The power socket for a robot's payload sits below the top cover, and a recess is needed round it that gives fingers 20 mm of room all round the plug's 29 mm ring and keeps spilled drinks out of the electronics. Taking the socket's seat as datum, the socket has a 21 mm thread and a 28 mm flange above, is clamped by a nut from below through a stiff 4 mm bracket under the seat that carries the plugging force, and the cover's underside lies 24 mm above with a 69 mm hole. The deck just under the cover is open to 74 mm diameter. Annual quantity is 400.

Finger room sets the bore: 29 + 2 × 20 = 69 mm, so 70 mm. The deck's opening then leaves 2 mm a side for wall and play, and a 1 mm wall uses half of it.

A spill must find no seam, which rules out a folded box. The well is spun in one piece from a round blank of 5052-H32, clamped through the socket's own hole, so the hole and the wall are concentric.

The inner corner is R4: easy to spin and to wipe, while the floor stays flat far beyond the socket's 28 mm flange. The 21.3 mm hole passes the thread, and the socket's nut holds the well, so it needs no screws.

Inside it is 23.5 mm deep. The rim ends 0.5 mm below the cover, whose hole is slightly smaller than the bore and hides the edge.

Round a plug the well holds about 75 ml, less than half of a 200 ml cup. With the 0.5 mm gap left open, what follows would run over the rim and into the electronics. So the cover's designer is asked for a ring of soft closed-cell foam, glued under the cover round its hole, 69 mm inside, 73 mm outside and 1 mm thick. It clears the deck's opening by 0.5 mm a side, the rim squeezes it to half, and a full well then spills back over the cover. Until the cover has this ring, the well keeps out only a small spill.

The model, in CadQuery:

```python
"""Outlet well."""

import cadquery as cq

TOP_Z = 372
SKIN = 3
SHELL_PLAY = 0.5
DECK_Z = TOP_Z - SKIN
OUTLET_Z = 345
OUTLET_THREAD = 21
WELL_D, WELL_T, WELL_R = 70, 1, 4  # leaves the fingers 20 round a plug's ring; needs a 1 mm foam ring under the cover, which the rim squeezes to half, to keep spills out of the robot
WELL_H, OUTLET_HOLE = DECK_Z - SHELL_PLAY - OUTLET_Z, OUTLET_THREAD + 0.3

well = (
    cq.Workplane("XY", origin=(0, 0, -WELL_T))
    .circle(WELL_D / 2 + WELL_T)
    .extrude(WELL_H + WELL_T)
    .faces("<Z")
    .edges()
    .fillet(WELL_R + WELL_T)
    .faces(">Z")
    .shell(-WELL_T)
    .faces("<Z")
    .workplane(origin=(0, 0, -WELL_T))
    .hole(OUTLET_HOLE)
)

result = well
```
